- Back half of a delivery robot's food compartment. Hot bags, spilled soup and wet cloths touch its inside.
- The front half meets it on an upright plane, with a mouth of 384 × 418 mm inside and the same depth. The joint must be bonded tight.
- Datum: middle of that mouth.
- The frame leaves 458.5 mm between floor and roof, and 436 mm between uprights. The outer skin is at least 238 mm behind the joint, and 15 mm insulation goes between.
- Frame brackets take M4 screws at x = ±203.5, at heights of ±147.2 and ±167.2.
- Two bag hooks on the back wall, at x = ±45, each with two 2.9 mm screws from behind at heights of 138 and 162.
- Load: 200 N of meals.
- 200 a year, with little money for tools.

A smooth, seamless inside at 200 a year points to vacuum forming, with a cheap tool and no corners to seal. ABS forms well and bonds to the other half.

The depth is 195 mm, half the compartment. Over a 390 × 424 mm mouth the sheet then stretches to 2.7 times its area. One tub of the full depth would stretch 4.4 times and thin badly at the far corners. As both halves share mouth and depth, one tool forms both, and only the trimming differs.

Walls are drawn at 3 mm, with 3° of draft for release. Stretched 2.7 times, a 3 mm sheet would leave only 1.1 mm on average. So the tub needs a 9 mm sheet, which gives 9 / 2.7 = 3.3 mm on average and less in the far corners. The flange hardly stretches and must be milled to 3 mm, or the brackets don't fit. Corners of 35 mm and a 10 mm radius round the back wall limit thinning and wipe clean.

A flange 17 mm wide gives the glue its area and fills the frame's height to within 0.5 mm. It carries eight 4.5 mm holes for the brackets, so the frame holds the joint as well. Four 3.4 mm holes in the back wall take the hook screws.

The inside still has one seam. The 6 mm radii at the two mouths leave a groove at the joint, 12 mm wide and 6 mm deep, and the draft makes it the lowest line of the floor. Left open, it would collect soup. So once the halves are bonded, it is filled flush all round with neutral-cure silicone, which grips ABS, and smoothed through the doorway. This takes under 25 ml. Such silicone cures 2 to 3 mm deep in the first day, but then ever slower: 6 mm takes 4 to 9 days. So the compartment is kept dry for nine days.

CAD program (CadQuery, mm):

```python
"""Rear tub, lying mouth down: z = 0 is the joint, +z points to the back wall, and -y is up in the robot."""

import cadquery as cq

THICK = 4.76
WALL = 3
CLEAR = {2: 2.4, 2.5: 2.9, 3: 3.4, 4: 4.5, 5: 5.5, 6: 6.6, 8: 9}  # ISO 273 medium


def four(x, y, about=(0, 0)):
    return [(about[0] + i * x, about[1] + j * y) for i in (-1, 1) for j in (-1, 1)]


HEIGHT = 750
LENGTH = 550
COVER_T = 6
FLOOR_Z = 236
COVER_PILLAR = 40
FLOOR_TOP = FLOOR_Z + THICK
ROOF_TOP = HEIGHT - COVER_T - COVER_PILLAR
ROOF_Z = ROOF_TOP - THICK
UPRIGHT_L = ROOF_Z - FLOOR_TOP
TUB_W, TUB_H, TUB_DEEP, TUB_CORNER, TUB_EDGE, TUB_DRAFT, TUB_FLANGE = 390, 424, 195, 35, 10, 3, 17
CLEAT_LEVELS = (62, 82)
FLANGE_X = TUB_W / 2 + TUB_FLANGE / 2
FLANGE_SCREWS = [p for h in CLEAT_LEVELS for p in four(FLANGE_X, UPRIGHT_L / 2 - h)]
HOOKS = [(-45, -150), (45, -150)]
HOOK_SCREWS = 12


def holes(d, places):
    return cq.Workplane("XY").pushPoints(places).circle(d / 2).extrude(LENGTH, both=True)


def tub_form(inset):
    """Half of the bay, mouth down on its flange."""
    outline = (
        cq.Sketch()
        .rect(TUB_W - 2 * inset, TUB_H - 2 * inset)
        .vertices()
        .fillet(TUB_CORNER - inset)
    )
    bay = (
        cq.Workplane("XY")
        .placeSketch(outline)
        .extrude(TUB_DEEP - inset, taper=TUB_DRAFT)
        .faces(">Z")
        .edges()
        .fillet(TUB_EDGE - inset)
    )
    top = WALL - inset
    flange = (
        cq.Workplane("XY", origin=(0, 0, top))
        .rect(TUB_W + 2 * TUB_FLANGE + 20 * inset, TUB_H + 2 * TUB_FLANGE + 20 * inset)
        .extrude(-WALL - inset)
    )
    root = cq.selectors.BoxSelector(
        (-TUB_W / 2, -TUB_H / 2, top - 1), (TUB_W / 2, TUB_H / 2, top + 1)
    )
    return bay.union(flange).edges(root).fillet(WALL + inset)  # silicone fills the groove that this leaves between the tubs


def tub():
    return tub_form(0).cut(tub_form(WALL)).cut(holes(CLEAR[4], FLANGE_SCREWS))


TUB_HOOK_HOLES = [(x, y + k * HOOK_SCREWS) for x, y in HOOKS for k in (-1, 1)]

result = tub().cut(holes(CLEAR[3], TUB_HOOK_HOLES))
```
